Design the roof of a 143 mm ball-shaped camera robot for homes with pets; 50,000 a year. From the ball's centre, x is left, y back, z up.

- Lower shell: same sphere, radius 71.5, up to z 0. Its lip (outer radius 70.45, 0.9 thick, 1.8 high) runs where |y| exceeds 33, except within 28 mm of the middle in front. Four 2.6 × 10 screws rise at (±50.5, ±38), heads at z 13, from tubes ending at z 15.
- Side caps, shut between the shells: radius 29.35, groove 26.85 at |x| 63.55 to 65.3.
- Visor: radius 68.8, 59 wide, reaching 70° above level. It must show in front, and swings up 45° under the roof.
- Handle, 17 wide: 2.2 × 6.5 screws from inside at y 8 and 62.8; 50 N up, 150 N down.
- Memory card: enters at the back, 11° toward +x, below z −1.6, through a 12.4 mm notch to be closed above it.

The roof has to hide the visor's edges, close the ball and carry a handle. I mould it in ABS. Parted at the seam, a half ball drafts itself.

The wall is 2 mm at the rim and 2.2 mm on top, under the handle, which leaves the visor 0.7 to 0.5 mm of air. The window is about 52 mm wide, so 3.5 mm of visor stays hidden on each side. Its top edge, 27.5 mm ahead of the centre, hides another 4 mm.

The rim stops 0.3 mm above the seam plane, and a rebate clears the lip's outside by 0.1 mm. It ends at z 2.1, 0.3 mm above the lip: if it ended at z 1.8, as the lip does, there would be no play, and a lip moulded slightly tall would hold the bosses off their tubes. Four bosses take 8 mm of thread each, and webs tie them to the wall.

The handle's screws sit in raised pads, so the front head sinks about 0.8 mm clear of the passing visor. A flange round each side opening enters the cap's groove, so the caps need no screws. A tongue reaches down into the card's notch and leads the card in.

The model, in CadQuery:

```python
"""Upper shell."""

from math import atan2, copysign, cos, degrees, hypot, radians, sin, sqrt, tan
import cadquery as cq

DRAFT = 1
DEEP_DRAFT = 0.6
WALL = 2
RIB = 1.6
LEAD_IN = 0.3
SLIP = 0.15  # clearance on each side between mouldings
CLEAR_D = 2.5
HEAD_ROOM_D = 4.8
SHELL_PILOT_D = 2
SHELL_BOSS_D = 5.6
BALL_R = 71.5
ROOM_R = BALL_R - WALL
TOP_WALL = 2.2  # the upper shell thickens toward the handle
RING_R, RING_STEP = 37, 0.5
SEAM_GAP = 0.3
LIP_R = 70.45
LIP_H = 1.8
LIP_FROM_Y = 33
WINDOW_HALF = 26
WINDOW_TOP_Y, WINDOW_TOP_CORNER, WINDOW_TOP_BEVEL, WINDOW_BEVEL_DEPTH = -27.5, 11, 1.8, 1.2
WELL_X = 50.5
WELL_Y = 38
WELL_TOP_Z = 15
SHELL_SCREWS = [(sx * WELL_X, sy * WELL_Y) for sx in (1, -1) for sy in (1, -1)]
CAP_R, CAP_EDGE_X, CAP_SEAT_X = 29.5, 66.5, 65.4
CAP_NECK_R = 27
CAP_NECK_X = 63.7
CAP_BACK_X = 61.6
HANDLE_PAD_H = 20
HANDLE_SCREWS = [(8, 71.2), (62.8, 36.5)]  # y and the level of the head's seat
BOARD_TOP = -3.6
BOARD_R = 68.6
PORTS = {"card": (-11, 12.4)}  # angle, width
PORT_SILL_Z = BOARD_TOP - 0.2
CARD_GUIDE = [(68.6, -1.6), (70.1, -1.6), (71.1, SEAM_GAP), (71.1, 2.5), (69, 14), (68.3, 14)]  # (radius, z) of the tongue over the card holder


def leg(radius, *others):
    """The remaining coordinate of a point on a sphere."""
    return sqrt(radius**2 - sum(v**2 for v in others))


def mirrored(half):
    """An outline from its +x half."""
    return half + [(-x, y) for x, y in reversed(half)]


def boss(d, root, tip, draft=DRAFT):
    """A drafted boss or core pin from the level root to the level tip, d across at its tip."""
    height = abs(tip - root)
    cone = cq.Solid.makeCone(
        d / 2 + height * tan(radians(draft)), d / 2, height, cq.Vector(0, 0, root), cq.Vector(0, 0, tip - root)
    )
    return cq.Workplane(obj=cone)


def rib(xs, ys, root, tip, draft=DRAFT, corner=0):
    """A drafted rib or pocket from the level root to the level tip, spanning xs and ys at its tip."""
    height = abs(tip - root)
    grow = height * tan(radians(draft))
    outline = cq.Sketch().rect(abs(xs[1] - xs[0]) + 2 * grow, abs(ys[1] - ys[0]) + 2 * grow)
    if corner:
        outline = outline.vertices().fillet(corner + grow)
    foot = cq.Plane((sum(xs) / 2, sum(ys) / 2, root), (1, 0, 0), (0, 0, tip - root))
    return cq.Workplane(foot).placeSketch(outline).extrude(height, taper=draft)


def bore(d, mouth, floor, lead_in=LEAD_IN, draft=0):
    """A cored hole from the level mouth to the level floor, with a lead-in at its mouth."""
    r, way = d / 2, copysign(lead_in, floor - mouth)
    taper = (abs(floor - mouth) - lead_in) * tan(radians(draft))
    return (
        cq.Workplane("XZ")
        .polyline([(0, mouth), (r + lead_in, mouth), (r, mouth + way), (r - taper, floor), (0, floor)])
        .close()
        .revolve(360, (0, 0, 0), (0, 1, 0))
    )


def pilot(mouth, floor, d):
    """A drafted hole for a thread-forming screw."""
    return bore(d + 0.05, mouth, floor, draft=DEEP_DRAFT)


def ball_room(radius=ROOM_R):
    """A sphere inside the upper shell, with its poles on the x axis."""
    return cq.Workplane().sphere(radius).rotate((0, 0, 0), (0, 1, 0), 90)


def ball_wall():
    """The hollow ball with its stepped rings, and a flange round each side opening for the cap's groove."""
    ring_x = leg(BALL_R, RING_R)
    side = [
        (ring_x + RING_STEP, RING_R),
        (CAP_EDGE_X, CAP_R),
        (CAP_SEAT_X, CAP_R),
        (CAP_SEAT_X - 0.2, CAP_NECK_R),
        (CAP_NECK_X, CAP_NECK_R),
        (CAP_BACK_X - 1.2, CAP_NECK_R + 6),
    ]
    return (
        cq.Workplane()
        .moveTo(-ring_x, RING_R)
        .threePointArc((0, BALL_R), (ring_x, RING_R))
        .polyline(mirrored(side), includeCurrent=True)
        .close()
        .revolve(360, (0, 0, 0), (1, 0, 0))
        .cut(ball_room().translate((0, 0, WALL - TOP_WALL)))
    )


def window_brow(radius, wider, bevel=0):
    """The upper edge of the window as it lies on a sphere; the bevel widens it, and fades out toward the seam."""
    corner_x, corner_y, corner = WINDOW_HALF - 0.3 - WINDOW_TOP_CORNER, WINDOW_TOP_Y - WINDOW_TOP_CORNER, WINDOW_TOP_CORNER + wider + bevel
    side = [(WINDOW_HALF + 0.3 - z * tan(radians(DEEP_DRAFT)) + wider + bevel * fade, z) for z, fade in ((-3, 0.25), (10, 0.45), (22, 0.65), (34, 0.85), (45, 0.95))]
    top = [(corner_x + corner * cos(radians(angle)), corner_y + corner * sin(radians(angle))) for angle in range(0, 91, 30)] + [(corner_x / 3, corner_y + corner)]
    half = [(x, -leg(radius, x, z), z) for x, z in side] + [(x, y, leg(radius, x, y)) for x, y in top]
    return cq.Edge.makeSpline([cq.Vector(*p) for p in half + [(-x, y, z) for x, y, z in reversed(half)]])


def shell_webs(root, tip):
    """Webs that tie the four screw bosses to the wall."""
    webs = cq.Workplane()
    for x, y in SHELL_SCREWS:
        web = rib((hypot(x, y), BALL_R), (-0.6, 0.6), root, tip, DEEP_DRAFT)
        webs = webs.union(web.rotate((0, 0, 0), (0, 0, 1), degrees(atan2(y, x))))
    return webs


def handle_pads(play=0):
    """Raised pads on the upper shell, which let the heads of the handle's screws sink clear of the visor."""
    pads = cq.Workplane()
    for y, seat in HANDLE_SCREWS:
        pad = boss(HEAD_ROOM_D + 2 * (RIB + play), seat - HANDLE_PAD_H, seat + RIB + play)
        pads = pads.union(pad.translate((0, y, 0)))
    return pads


# Screw bosses
shell = shell_webs(CAP_R + 8, WELL_TOP_Z + 1)
for x, y in SHELL_SCREWS:
    shell = shell.union(boss(SHELL_BOSS_D, CAP_R + 8, WELL_TOP_Z).translate((x, y, 0)))
shell = shell.intersect(ball_room(BALL_R - WALL / 2))

above_seam = cq.Workplane(origin=(0, 0, SEAM_GAP)).rect(3 * BALL_R, 3 * BALL_R).extrude(2 * BALL_R)
dome = handle_pads().cut(ball_room(BALL_R - WALL / 2)).union(ball_wall()).intersect(above_seam)

# Rebate for the lower shell's lip, with the seam's gap above it too
rebate_h = LIP_H + SEAM_GAP
rebate = (
    cq.Workplane()
    .circle(LIP_R + 0.1)
    .extrude(rebate_h)
    .cut(cq.Workplane().rect(2 * BALL_R, 2 * LIP_FROM_Y - 1).extrude(rebate_h))
    .cut(cq.Workplane().center(0, -BALL_R).rect(2 * WINDOW_HALF + 3, BALL_R).extrude(rebate_h))
)
dome = dome.cut(rebate)

# Window, with its bevel
dome = dome.cut(
    rib((0.4 - WINDOW_HALF, WINDOW_HALF - 0.4), (-BALL_R - 20, WINDOW_TOP_Y), -1, BALL_R, DEEP_DRAFT, WINDOW_TOP_CORNER)
)
bevel = cq.Face.makeRuledSurface(
    window_brow(BALL_R - WINDOW_BEVEL_DEPTH, -0.3), window_brow(BALL_R + 0.3, 0, 1.3 * WINDOW_TOP_BEVEL)
)
pieces = dome.val().split(bevel).Solids()
shell = shell.union(cq.Workplane(obj=max(pieces, key=lambda s: s.Volume())))

# A tongue shuts the card's notch above the holder, and leads the card in
angle, width = PORTS["card"]
tongue = (
    cq.Workplane("YZ")
    .polyline(CARD_GUIDE)
    .close()
    .extrude(width, both=True)
    .intersect(
        rib((2 * SLIP - width / 2, width / 2 - 2 * SLIP), (BOARD_R - 1, BALL_R), CARD_GUIDE[-1][1] + 1, PORT_SILL_Z, DEEP_DRAFT)
    )
    .rotate((0, 0, 0), (0, 0, 1), angle)
)
shell = shell.union(tongue)

for x, y in SHELL_SCREWS:
    shell = shell.cut(pilot(WELL_TOP_Z, WELL_TOP_Z + 11, SHELL_PILOT_D).translate((x, y, 0)))
for y, seat in HANDLE_SCREWS:
    shell = shell.cut(boss(HEAD_ROOM_D, seat - HANDLE_PAD_H, seat).translate((0, y, 0)))
    shell = shell.cut(bore(CLEAR_D, seat, seat + RIB).translate((0, y, 0)))

result = shell
```
